A hydraulic motion platform tries to lift off its concrete floor when a leg pulls. Near each leg, a foot welded to the base beam holds it down.

Requirements, measured from the middle of the edge that meets the beam:

- The beam is a hollow section 100 mm high with 10 mm corner radii, so its upright face is flat from 10 to 90 mm above the floor. The foot lies on the floor against it, and touches the flat with its top 2 mm.
- On the side toward the base's corner, the beam's face ends 93 mm from the middle. The foot runs 7 mm past it there, and the gusset 1 mm.
- Two M20 floor anchors, 55 mm to each side and 57.5 mm out from the beam.
- Two upright gussets, 12 mm thick and 112 mm long, centred 88 mm to each side. They are welded to the foot and the beam.
- Lift of up to 25 kN, shared by the two anchors.
- Room for a washer and a socket on each anchor nut.
- Dry hall; painted with the frame.
- Yearly need: 60.

With gussets at both ends, the foot works as a short beam between them. Each anchor pulls 12.5 kN at 27 mm from the nearer gusset's inside face, a moment of about 338 N m.

I choose 12 mm S235. At the anchor hole, 93 mm of the 115 mm width remains, so the section modulus is 93 × 12²/6 = 2,232 mm³ and the stress about 150 MPa. The yield strength is 235 MPa.

The plate is 200 mm long, which leaves 6 mm outside each gusset for its weld. The 115 mm width puts the anchors in the middle and runs 3 mm past the gussets. The holes are 22 mm, 2 mm over the anchor, to take up drilling errors in concrete. Laser cutting makes outline and holes in one operation, with 3 mm radii on the two exposed corners.

The model, in OpenSCAD:

```openscad
// Anchor plate.

$fn = 96;

PLATE = 12;  // thickness of the foot
FOOT_L = 200;
FOOT_W = 115;
ANCHOR_D = 22;  // for M20 floor anchors
ANCHOR_PITCH = 110;
CORNER_R = 3;
eps = 0.01;

module anchor_outline() {
    hull() {
        for (s = [-1, 1])
            translate([s * (FOOT_L / 2 - CORNER_R), -FOOT_W + CORNER_R])
                circle(r = CORNER_R);
        translate([-FOOT_L / 2, -FOOT_W / 2])
            square([FOOT_L, FOOT_W / 2]);
    }
}

difference() {
    linear_extrude(PLATE)
        anchor_outline();
    for (s = [-1, 1])
        translate([s * ANCHOR_PITCH / 2, -FOOT_W / 2, -eps])
            cylinder(d = ANCHOR_D, h = PLATE + 2 * eps);
}
```
